The arm's turret needs its left cheek, which holds one end of the shoulder pivot. Measure from the turret's axis and the floor.

The turret plate is 12.7 mm thick with its underside at 539 mm, and its edge is 135.6 mm out. The deck below it, at 505 mm, stands still. The shoulder boss, 54 mm across, sits on the axis at 1,135 mm, with its inner face 83.1 mm out. A front plate closes the pedestal 167 mm ahead at the foot and 97 mm ahead at 950 mm; an upright back plate sits 210 mm behind. A 3 mm hood between the two ears ties them together 86 mm behind, from 956 mm up.

The lift cylinder's 20 mm foot pin, with a 28 mm head, is 30 mm ahead at 590 mm and must be driven in from outside. A 124 mm oil tank comes out through this cheek 125 mm behind, at 790 mm. Its pump, which reaches 67 mm from the tank's axis, is put in through the same hole. If the cylinder stalls, the shoulder pulls up with 27.5 kN, shared by two cheeks. Twelve a year, outdoors.

The foot is 135.6 mm out and the shoulder 83.1 mm, yet both must stand upright to meet their neighbours. Two opposite bends of 7.6 degrees, at 556 and 950 mm, join them in a single piece, so no weld crosses the load path between turret plate and pivot.

It is laser-cut from 6.35 mm S235 and bent to a 10 mm inside radius. At the shoulder the ear is about 108 mm wide. Less the 54.2 mm boss hole, half of 27.5 kN gives 13,700/(54 × 6.35) = 40 MPa.

The lean costs more. It turns 13.7 kN into 13.7 × tan 7.6° = 1.8 kN sideways: inward at the lower bend, where the turret plate takes it, and outward at the upper one. There the cheek spans 183 mm from the hood to the front plate. Taken at mid-span on a strip 100 mm high, that is 1,800 × 183/4 = 82,000 N mm, and 82,000/(100 × 6.35²/6) = 122 MPa. The direct pull adds 12 MPa there, which makes 134 MPa. S235 yields at 235 MPa, so mild steel is enough.

The lower edge ends at 509 mm, 4 mm clear of the deck, and skirts the turning joint. A 36 mm hole lets the foot pin and its head through. The tank's hole is 136 mm, which also lets the pump in. As the cheek leans, the tank has 6 mm fore and aft, and 5 mm above and below. The ear's top is rounded at 48 mm.

CAD program (build123d, mm):

```python
"""Left pedestal side.

x runs up from the turret plate's underside, 539.35 above the floor; y runs forward from the turret's axis;
z runs outward from the turret plate's edge, 135.65 from that axis.
"""

import math
from build123d import *

T2 = 2.28
T3 = 3.04
T5 = 4.76
T6 = 6.35
BEND_R, BEND_K = {T2: 3, T3: 4, T5: 6.5, T6: 10}, 0.43
WELD_GAP = 0.2
STUD_D = 16
DECK_Z = 505
RING = (115, 240, 28)
PLATE_Z = DECK_Z + RING[2] + T6
PED_W, PED_FRONT, PED_BACK, PED_TOP_X = 284, 170, -215, 100
SKIRT_Z = 509
BAND_Z = 556
PED_TOP = 950
FLANK_SCREWS, FLANK_PLUG_AT, FLANK_PLUG_D = [(68 + 10 * k, 202 + 55 * k) for k in range(3)], (28, 100), 25  # on the right side: forward, and up from the band
PUMP_AT = (-125, 790)
TANK_D = 124
SIDE_GLANDS = (-161, -116)
GLAND_HEIGHT = 922
SHOULDER_Z = 1135
LINK_W = 156
BUSH = (38, 20, 46, 4)
BOSS = (54, 18)
PIVOT_SHIM = (42, 1)
FORK_IN = LINK_W / 2 + PIVOT_SHIM[1] + BUSH[3] + 0.1  # half the room between the pedestal's ears
SIDE_LEAN = math.degrees(math.atan2(PED_W / 2 - T6 - FORK_IN, PED_TOP - BAND_Z))
ACCESS_D = 36
LIFT_FOOT = (30, 590)
X, Y, Z = Vector(1, 0, 0), Vector(0, 1, 0), Vector(0, 0, 1)
CUT = Mode.SUBTRACT


def sin(angle):
    return math.sin(math.radians(angle))


def cos(angle):
    return math.cos(math.radians(angle))


def tan(angle):
    return math.tan(math.radians(angle))


def outline(corners):
    """A face through corners (x, y), or (x, y, radius) where one is rounded."""
    points, ends = [Vector(c[0], c[1]) for c in corners], []
    if sum(a.cross(b).Z for a, b in zip(points, points[1:] + points[:1])) < 0:
        points, corners = points[::-1], corners[::-1]
    for k, corner in enumerate(corners):
        here = points[k]
        back, on = (points[k - 1] - here).normalized(), (points[(k + 1) % len(points)] - here).normalized()
        half, radius = back.get_angle(on) / 2, corner[2] if len(corner) > 2 else 0
        if radius:
            crown = here + (back + on).normalized() * (radius / sin(half) - radius)
            ends.append((here + back * (radius / tan(half)), crown, here + on * (radius / tan(half))))
        else:
            ends.append((here,))
    edges = []
    for this, following in zip(ends, ends[1:] + ends[:1]):
        if len(this) == 3:
            edges.append(Edge.make_three_point_arc(*this))
        if (following[0] - this[-1]).length > 1e-6:
            edges.append(Edge.make_line(this[-1], following[0]))
    return Face(Wire(edges))


def oblong(x0, x1, y0, y1, radius=0):
    return outline([(x0, y0, radius), (x1, y0, radius), (x1, y1, radius), (x0, y1, radius)])


def holes(diameter, points):
    with Locations(*points):
        Circle(diameter / 2, mode=CUT)


def allowance(t, angle):
    return math.radians(abs(angle)) * (BEND_R[t] + BEND_K * t)


def setback(t, angle):
    return (BEND_R[t] + t * (angle > 0)) * tan(abs(angle) / 2)


def deduction(t, angle):
    """By how much a bend shortens the blank, against sizes taken to the corner of the sheet's underside."""
    return 2 * setback(t, angle) - allowance(t, angle)


def folded(blank, t, bends):
    """Bends a blank along lines across x: (x of the corner, angle), upward if positive. It stays flat at x = 0."""
    for side in (1, -1):
        place, start = Location(), 0
        for corner, angle in sorted((b for b in bends if b[0] * side > 0), key=lambda b: abs(b[0])) + [(side * 3000, 0)]:
            end = corner - side * setback(t, angle)
            leg = Solid.extrude((blank & oblong(min(start, end), max(start, end), -3000, 3000)).faces()[0], Z * t)
            add(place * leg)
            if angle:
                centre = Vector(end, 0, t + BEND_R[t] if angle > 0 else -BEND_R[t])
                edge = leg.faces().sort_by(Axis.X)[-1 if side > 0 else 0]
                add(place * Solid.revolve(edge, abs(angle), Axis(centre, Y * (-side * angle))))
                place = place * Pos(centre) * Rot(0, -side * angle, 0) * Pos(-centre - X * side * allowance(t, angle))
                start = end + side * allowance(t, angle)


def blank_pedestal_side(hand):
    """Its x runs up from the turret plate's underside; hand is 1 on the left, where the tank comes through."""
    band = BAND_Z - PLATE_Z
    top = band - deduction(T6, -SIDE_LEAN) + (PED_TOP - BAND_Z) / cos(SIDE_LEAN)
    ear = top - deduction(T6, SIDE_LEAN) + SHOULDER_Z - PED_TOP
    back, front, brow = PED_BACK + T5, PED_FRONT - T3, PED_TOP_X - T3
    corners = [(SKIRT_Z - PLATE_Z, back), (SKIRT_Z - PLATE_Z, front), (band - 2, front), (top - 4, brow), (top + 4, brow), (ear + 56, 42, 48),
               (ear + 56, -42, 48), (top + 4, -90), (top - 4, -90), (top - 4, back)]
    with BuildSketch() as blank:
        add(outline([(c[0], hand * c[1], *c[2:]) for c in corners]))
        holes(BOSS[0] + WELD_GAP, [(ear, 0)])
        holes(ACCESS_D, [(band + (LIFT_FOOT[1] - BAND_Z) / cos(SIDE_LEAN), hand * LIFT_FOOT[0])])  # the lift cylinder's foot pin is driven in and out here
        if hand > 0:
            holes(TANK_D + 12, [(band + (PUMP_AT[1] - BAND_Z) / cos(SIDE_LEAN), PUMP_AT[0])])
        else:
            holes(STUD_D, [(band - deduction(T6, -SIDE_LEAN) + (GLAND_HEIGHT - BAND_Z) / cos(SIDE_LEAN), -x) for x in SIDE_GLANDS])
            for d, points in ((5, FLANK_SCREWS), (FLANK_PLUG_D, [FLANK_PLUG_AT])):  # an accessory's mounting points, and its cable entry
                holes(d, [(band - deduction(T6, -SIDE_LEAN) + up, -x) for x, up in points])
    return blank.face(), T6, [(band, -SIDE_LEAN), (top, SIDE_LEAN)]


with BuildPart() as side:
    folded(*blank_pedestal_side(1))

result = side.part
```
